We need a support for the front end of the mower's fuel tank, which hangs beside the frame above a moving track.

Datum: the outer face of the frame's steel side plate, at the height of the tank foot's underside, on the line of the foot's bolts. The foot is a flat plate 4 mm thick and 70 mm wide, centred 156 mm out from the datum. Two M8 bolts pass through it, 136 and 176 mm out. From the bolt line it reaches 46 mm toward the tank and 14 mm away from it.

The track runs 65 mm below the foot; stay at least 15 mm clear of it. A frame plate stands 18 mm beyond the bolt line, on the side away from the tank.

A full tank weighs about 150 N and half of that lands here. Treble it for jolts: 225 N. Expect mud, rain and spilt petrol. 300 a year.

This is a short cantilever with a flat top, so a length of rolled angle does it with one saw cut and two holes. I take 40 × 40 × 3 mm in S235, 200 mm long, welded to the side plate and coated with the frame.

One leg lies flat under the foot, and the other hangs down as the stiffening web. At the wall the jolt load gives 225 × 156 / 1,240 mm³ = 28 MPa, so the stock section has plenty in hand.

The web hangs on the tank's side of the bolts. Its lower edge is 40 mm below the foot, which leaves 25 mm over the track. The flat leg ends 16 mm beyond the bolt line, 2 mm short of the frame plate.

The two holes are 9 mm for M8, 24 mm from the angle's heel, so there is room for nuts beside the web. The 200 mm length carries the foot's full width, which ends at 191.

The model, in build123d:

```python
"""Fuel shelf mirrored, drawn upside down: the tank's foot bears on z = 0, and +z points to the ground.
x = 0 is the side plate's outer face; y = 0 is the angle's heel, 24 from the bolt line on the tank's side, and -y leads away from the tank."""

from build123d import *

SIDES = (-1, 1)
Z = Vector(0, 0, 1)
CLEAR = {3: 3.4, 4: 4.5, 5: 5.5, 6: 6.6, 8: 9, 10: 11, 12: 13.5}  # ISO 273 clearance holes
PLATE = 4
LIGHT = 3
FRAME_X = 300
FRAME_OUT = FRAME_X + PLATE
FUEL_X = 460
SHELF_L = 200
SHELF_LEG = 40
SHELF_Y = 362
FOOT_BOLT_Y = 386
FOOT_BOLT_X = 20


def spot(point, axis=Z, across=None):
    """The place at point whose z runs along axis."""
    return Plane(point, x_dir=across, z_dir=axis).location


def holes(d, axis, points, depth=None):
    with Locations(*[spot(point, axis) for point in points]):
        Hole(d / 2, depth)


def outline(points, radius=0):
    with BuildSketch(mode=Mode.PRIVATE) as sketch:
        anticlockwise = sum(a[0] * b[1] - a[1] * b[0] for a, b in zip(points, points[1:] + points[:1])) > 0
        Polygon(*(points if anticlockwise else points[::-1]), align=None)
        if radius:
            fillet(sketch.vertices(), radius)
    return sketch.sketch


def angle_section(w, h):
    return outline([(0, 0), (w, 0), (w, LIGHT), (LIGHT, LIGHT), (LIGHT, h), (0, h)])


hand = -1

with BuildPart() as shelf:
    extrude(Plane.YZ * angle_section(SHELF_LEG, SHELF_LEG), SHELF_L)
    holes(CLEAR[8], Z, [(FUEL_X - FRAME_OUT + s * FOOT_BOLT_X, FOOT_BOLT_Y - SHELF_Y, 0) for s in SIDES])
    if hand < 0:
        mirror(about=Plane.XZ, mode=Mode.REPLACE)

result = shelf.part
```
